- Top of an outrunner motor's rotor: joins shaft, magnet can and propeller. Depths count down from its top face.
- Can: steel, 90 mm outside, 87 mm bore, upper edge at 5 mm; bonded on. The magnets in it start at 10 mm.
- Shaft: 12.03 mm, pressed in. Its 16 mm head bears on the top face and takes the thrust.
- Propeller hub: sits on the top face, held by four M3 screws on a 22 mm square that reach 5.5 mm in.
- Upper bearing: inner ring at 10 mm, 15.8 mm outside. A spring washer above it needs 0.8 mm.
- Fixed parts below: a bearing post, 30 mm outside and 20.4 mm inside at its mouth, top at 8 mm; the stator's core round it, top at 11 mm; windings from 29.5 to 39.3 mm radius, top at 8.2 mm.
- 150 N thrust, 6 N m peak torque, 4,200 rpm.
- Spray falls on it. The windings need moving air and the bearing must stay dry. The rotor is balanced with putty.
- 12,000 a year.

Bore and spigot must run true together, so I turn both in one chucking from 6061-T6. The spigot is 86.94 mm in diameter and 3 mm long, which leaves 0.03 mm all round for glue. A rim of the full 90 mm sits on the can's edge.

The top is closed against spray. A boss, 15.6 mm wide, runs down to 9.2 mm depth. That lengthens the press fit and leaves the 0.8 mm for the spring washer. Round it hangs a thin skirt, 36 mm inside, which overlaps the bearing post by 1.2 mm and throws water outward.

Eight pockets are milled into the underside, leaving a 3 mm top and vanes 2 mm thick. The vanes stir the air over the windings and clear them by 1.7 mm; the pockets save weight and hold the balancing putty.

Four M3 threads go through 6.5 mm of metal, enough for the screws' 5.5 mm.

CAD program (build123d, mm):

```python
"""Bell cap, top up. Its top face lies at z = 45, so a depth in the brief is 45 - z."""

import math
from build123d import *

LEAD_IN = 0.5
BEARING_W = 6
BEARING_Z = (9.5, 29)
BELL_D, CAN_WALL, CAN_Z, BELL_TOP, BELL_T, BELL_BOSS = 90, 1.5, (10.5, 40), 45, 3, (40, 38.5)
GLUE_LINE = 0.03
PRELOAD_GAP = 0.8
VANES, VANE_T, VANE_CORNER, SLINGER_R = 8, 2, 5.5, 18  # under the bell: a fan, and a skirt that throws water off the upper bearing
HUB_SQUARE = 22
DOWN = (Align.CENTER, Align.CENTER, Align.MAX)


def tan(degrees):
    return math.tan(math.radians(degrees))


def anticlockwise(points):
    return points if sum(a[0] * b[1] - b[0] * a[1] for a, b in zip(points, [*points[1:], points[0]])) > 0 else points[::-1]


def outline(points, plane=Plane.XY, radius=0):
    with BuildSketch(plane) as sketch:
        Polygon(*anticlockwise(points), align=None)
        if radius:
            fillet(sketch.vertices(), radius)
    return sketch.sketch


def revolved(points, axis=Axis.Z, mode=Mode.ADD):
    """Turns (radius, z) points about Z, or (x, radius) points about X."""
    return revolve(outline(points, Plane.XZ if axis == Axis.Z else Plane.XY), axis, mode=mode)


def hole(d, depth):
    Cylinder(d / 2, depth, align=DOWN, mode=Mode.SUBTRACT)


HUB_BOLTS = [(x, y) for x in (-HUB_SQUARE / 2, HUB_SQUARE / 2) for y in (-HUB_SQUARE / 2, HUB_SQUARE / 2)]
BEARING_TOP = BEARING_Z[1] + BEARING_W
CAN_BORE = BELL_D - 2 * CAN_WALL
SPIGOT_Z = CAN_Z[1] - 3
BELL_BORE, BELL_HUB, BELL_HUB_Z = 12, 15.6, BEARING_TOP + PRELOAD_GAP
BELL_RECESS = (BELL_BOSS[0] / 2, CAN_BORE / 2 - 2.5)
SLINGER_OUT, SPIGOT_IN = BELL_RECESS[0] - 0.5, BELL_RECESS[1] + 0.5


def fan_pocket():
    """The room between two vanes, about +x."""
    inner, outer = BELL_RECESS
    half, apex = 180 / VANES, VANE_T / 2 / math.sin(math.pi / VANES)
    with BuildSketch() as pocket:
        Circle(outer)
        Circle(inner, mode=Mode.SUBTRACT)
        Polygon((apex, 0), (apex + outer, -outer * tan(half)), (apex + outer, outer * tan(half)), align=None, mode=Mode.INTERSECT)
        fillet(pocket.vertices().filter_by(lambda v: abs(v.Y) > 1), VANE_CORNER)
    return pocket.sketch


spigot, under, bore = CAN_BORE / 2 - GLUE_LINE, BELL_BOSS[1], BELL_BORE / 2
with BuildPart() as cap:
    revolved([(bore, BELL_HUB_Z), (BELL_HUB / 2, BELL_HUB_Z), (BELL_HUB / 2, under), (SLINGER_R, under), (SLINGER_R, BELL_HUB_Z), (SLINGER_OUT, BELL_HUB_Z), (SLINGER_OUT, under),
              (SPIGOT_IN, under), (SPIGOT_IN, SPIGOT_Z), (spigot - 0.4, SPIGOT_Z), (spigot, SPIGOT_Z + 0.4), (spigot, CAN_Z[1]), (BELL_D / 2, CAN_Z[1]), (BELL_D / 2, BELL_TOP - 2), (BELL_D / 2 - 3, BELL_TOP),
              (bore + LEAD_IN, BELL_TOP), (bore, BELL_TOP - LEAD_IN)])
    with BuildSketch(Plane.XY.offset(under)):  # these pockets also take the putty that balances the bell
        with PolarLocations(0, VANES):
            add(fan_pocket())
    extrude(amount=BELL_TOP - BELL_T - under, mode=Mode.SUBTRACT)
    with Locations(*[(x, y, BELL_TOP) for x, y in HUB_BOLTS]):
        hole(3, BELL_TOP - under)

result = cap.part
```
